A leg plate of a toy turns on steel rivets, and each rivet needs an end stop that a child can pinch on with two fingers; six a toy makes 600,000 a year. The rivet's shank is nominally 2 mm but may measure 1.94 to 2.06 mm, and its tip stands 6 mm beyond the crank face against which the plate runs. The plate is 2.5 mm thick with a 2.3 mm hole, must keep about 1 mm of end play so that it never binds, and puts only light side rubbing on the stop.

The stop has to grip a rivet whose size varies by 0.12 mm, which calls for a soft material. HDPE stretches over the whole range with a 1.85 mm bore, 0.09 to 0.21 mm tight, and it slides well against wood.

The end play must not depend on how hard the child pushes. The bore is therefore 2.5 mm deep and ends in a 0.5 mm lip that lands on the rivet's tip. The cap's inner face then stands 3.5 mm from the crank, which leaves the 2.5 mm plate its 1 mm.

A 1.2 mm hole through the lip lets air out and shows the steel tip. At 5 mm across, the cap overlaps the plate's hole by 1.35 mm all round. It is 3 mm long, drafted, with a rounded outer edge and a lead-in at the bore.

CAD program (CadQuery, mm):

```python
"""Cap. The inner face, where the bore opens, is z = 0 and stands 3.5 from the crank face; z runs outward. The pin's tip bears on the lip, and shows in its hole."""

import cadquery as cq

AXLE = 2
CAP, CAP_LENGTH = 5, 3
CAP_BORE = 1.85  # the soft cap grips a rivet of any shank that its standard allows
CAP_LIP, CAP_HOLE = 0.5, 1.2  # the lip stops on the pin's tip, which leaves the leg 1 of end play
LEAD_IN, EDGE_BREAK, DRAFT = 0.3, 0.2, 0.6

depth = CAP_LENGTH - CAP_LIP
bore = (
    cq.Workplane("XY")
    .circle(CAP_BORE / 2)
    .extrude(depth)
    .faces(">Z")
    .edges()
    .chamfer(EDGE_BREAK - (AXLE - CAP_BORE) / 2)
)
cap = (
    cq.Workplane("XY")
    .circle(CAP / 2)
    .extrude(CAP_LENGTH, taper=DRAFT)
    .faces(">Z")
    .edges()
    .fillet(LEAD_IN)
    .cut(bore)
    .faces(">Z")
    .workplane(origin=(0, 0, CAP_LENGTH))
    .hole(CAP_HOLE)
    .faces("<Z")
    .edges(cq.selectors.RadiusNthSelector(0))
    .chamfer(LEAD_IN)
)

result = cap
```
